The lid closes the underside of a hand-held control box and supports the circuit board inside. Datum: centre of the box, z up from its rim; the lid must not stand out below the rim.

- Opening: 109.4 x 50.4 mm, its long sides curving in to 39.4 mm at the middle, narrowing upward by 1° a side.
- Screw bosses for 2.2 x 8 mm screws end at z 3.8, at x ±40, y ±16.5. Heads: 4.2 mm across, 1.8 mm high.
- Board: underside at z 4.6. It may be touched only at (−44.5, 7), (4, −11) and (45, 0). Knobs are pushed onto its shafts from above after the box is closed.
- Cable: a soft sleeve with a 6.6 mm neck lies at z 8 in a 6.1 mm slot in the end wall at x −56.5, which is 1.8 mm thick. The slot is open below and widens to 7.1 mm at the rim; the lid must fill it and hold the neck against tugs.

Handled and dropped indoors. 30,000 a year.

Everything on this lid points the same way, up into the box, so it is a simple ABS injection moulding: one 1.8 mm plate, 0.2 mm smaller all round than the opening, lying flush in it.

At the cable's end a tongue rises into the slot. Its top is hollowed to a radius of 3.05 mm, so it closes on the 6.6 mm neck and squeezes it to 6.1 mm. That grips the sleeve without a separate clamp.

Cups round the four screws reach up to the bosses at z 3.8, so tightening them can't bow the plate. The heads sink 2.2 mm, which hides them below the face and leaves 1.6 mm of plastic under each.

Pushing on a knob presses the board down. Three posts, 2.8 mm high, stand at the permitted spots and carry that force into the plate instead of bending the board between its screws. The plate needs a flat bench under it for this: alone, over the 80 mm between its own screws, it would give 0.6 to 2.4 mm under 10 N at the middle post, more than the board does. So the knobs are pushed on with the box lying on its lid.

CAD program (build123d, mm):

```python
"""Remote lid. It lies flush inside the case"""

from math import radians, tan
from build123d import *

DRAFT = 1
CORE_DRAFT = 0.6  # default of boss(); every boss and recess on this lid takes DRAFT instead
SMALL_CLEAR = 2.5
SMALL_SINK = 4.7
CASE_L = 113
CASE_W = 54
CASE_WAIST = 43
CASE_WALL = 1.8
CASE_CORNER = 3.5
CABLE_Z = 8
RELIEF_SLOT = 6.1
LID_SCREW_X, LID_SCREW_Y, LID_CUP_H, LID_SINK = 40, 16.5, 3.8, 2.2
CONTROL_Z = 4.6
CONTROL_RESTS = [(-44.5, 7), (4, -11), (45, 0)]
ON_BASE = (Align.CENTER, Align.CENTER, Align.MIN)
X = Vector(1, 0, 0)


def boss(d, height, draft=CORE_DRAFT, mode=Mode.ADD):
    """A round boss or hole that narrows from its base; a negative draft widens it."""
    return Cone(d / 2, d / 2 - height * tan(radians(draft)), height, align=ON_BASE, mode=mode)


def case_outline(inset=0.0):
    """The remote's plan, with its hollow long sides."""
    x, y, narrow = CASE_L / 2 - inset, CASE_W / 2 - inset, CASE_WAIST / 2 - inset
    with BuildSketch() as outline:
        with BuildLine():
            for way in (-1, 1):
                ThreePointArc((-x, way * y), (0, way * narrow), (x, way * y))
                Line((way * x, -y), (way * x, y))
        make_face()
        fillet(outline.vertices(), max(CASE_CORNER - inset, 1.2))
    return outline.sketch


def cable_slot(play=0.0):
    """The slot in the end wall, open below, that squeezes the sleeve's neck; with play, the tongue that fills it up to the neck"""
    half = RELIEF_SLOT / 2 - play
    with BuildSketch(Plane.YZ.offset(-CASE_L / 2 - 1)) as slot:
        Polygon((-half - 0.5, 0), (half + 0.5, 0), (half, CABLE_Z), (-half, CABLE_Z), align=None)
        with Locations((0, CABLE_Z)):
            Circle(RELIEF_SLOT / 2, mode=Mode.SUBTRACT if play else Mode.ADD)
    return slot.sketch


def lid_screws():
    return [(x, y) for x in (-LID_SCREW_X, LID_SCREW_X) for y in (-LID_SCREW_Y, LID_SCREW_Y)]


with BuildPart() as lid:
    extrude(case_outline(CASE_WALL + 0.2), amount=CASE_WALL, taper=DRAFT)
    extrude(Pos(1.3, 0, 0) * cable_slot(0.15), amount=CASE_WALL - 0.3, dir=X)
    with Locations((-CASE_L / 2 + 1, 0, 0)):
        Box(2, RELIEF_SLOT, CASE_WALL, align=(Align.MIN, Align.CENTER, Align.MIN))
    with Locations(*lid_screws()):
        boss(SMALL_SINK + 2.6, LID_CUP_H, DRAFT)
        boss(SMALL_SINK, LID_SINK, DRAFT, Mode.SUBTRACT)
        Cylinder(SMALL_CLEAR / 2, LID_CUP_H, align=ON_BASE, mode=Mode.SUBTRACT)
    with Locations(*[(x, y, CASE_WALL) for x, y in CONTROL_RESTS]):
        boss(2.2, CONTROL_Z - CASE_WALL, DRAFT)

result = lid.part
```
